Needed: the upper bearing for a micro servo's output shaft, 100,000 a year. Take the underside of the plastic roof plate as zero, up positive.

The plate is ABS, 1.1 mm thick, with a reamed 6.2 mm hole. The bearing goes in from below before the cover is fitted, must stay put, and may not stand above the plate. The shaft's hardened, ground journal is 4.585 mm across. Below it a collar of 5.3 mm ends at −0.5 mm; when someone pulls on the arm, this collar pushes up against the bearing.

The shaft turns at up to 87 rpm. Side load reaches 53 N at stall, a third of that lasting. Greased, indoors.

At 87 rpm a plain bearing is enough, and brass C360 turns quickly from bar and runs well against hardened steel. Over the 1.3 mm of clear bore the load is 53 / (4.6 × 1.3) = 9 MPa at stall, about 3 MPa lasting.

The bore is 4.6 mm, for 0.015 mm of clearance. It is cut in the same chucking as the seat, so the two are concentric.

A pull on the arm tries to push the bush out upward, so the flange goes underneath: 7.0 mm across and 0.4 mm thick. That leaves 0.1 mm of end play over the collar. The body is 0.05 mm larger than its hole, and a ring of 6.35 mm near the top beds into the ABS and keeps the bush from dropping back. Above the ring the bush tapers to 6.05 mm as a lead-in. The top ends flush with the plate.

CAD program (FreeCAD, mm):

```python
"""Output bush. z = 0 is the face of its flange that meets the turret; the other face takes the output's thrust."""

import FreeCAD as App
import Part
from FreeCAD import Vector

EDGE = 0.1  # lead-in on small metal pieces
BUSH_BORE = 4.6
TURRET_PLATE = 1.1
BUSH_SEAT_D, BUSH_TIGHT = 6.2, 0.05  # its seat is reamed after moulding
BUSH_FLANGE_D, BUSH_FLANGE = 7.0, 0.4
BUSH_RING_D, BUSH_RING_Z, BUSH_RING_FLANK = 6.35, 0.8, 0.15  # a ring that beds into the plastic

r, bore = (BUSH_SEAT_D + BUSH_TIGHT) / 2, BUSH_BORE / 2
points = [(bore, EDGE - BUSH_FLANGE), (bore + EDGE, -BUSH_FLANGE), (BUSH_FLANGE_D / 2, -BUSH_FLANGE), (BUSH_FLANGE_D / 2, 0), (r, 0),
          (r, BUSH_RING_Z - BUSH_RING_FLANK), (BUSH_RING_D / 2, BUSH_RING_Z), (r - EDGE, TURRET_PLATE), (bore + EDGE, TURRET_PLATE), (bore, TURRET_PLATE - EDGE)]
profile = Part.Face(Part.makePolygon([Vector(x, 0, z) for x, z in points + points[:1]]))
bush = profile.revolve(Vector(0, 0, 0), Vector(0, 0, 1), 360)

result = bush
Part.show(result)
```
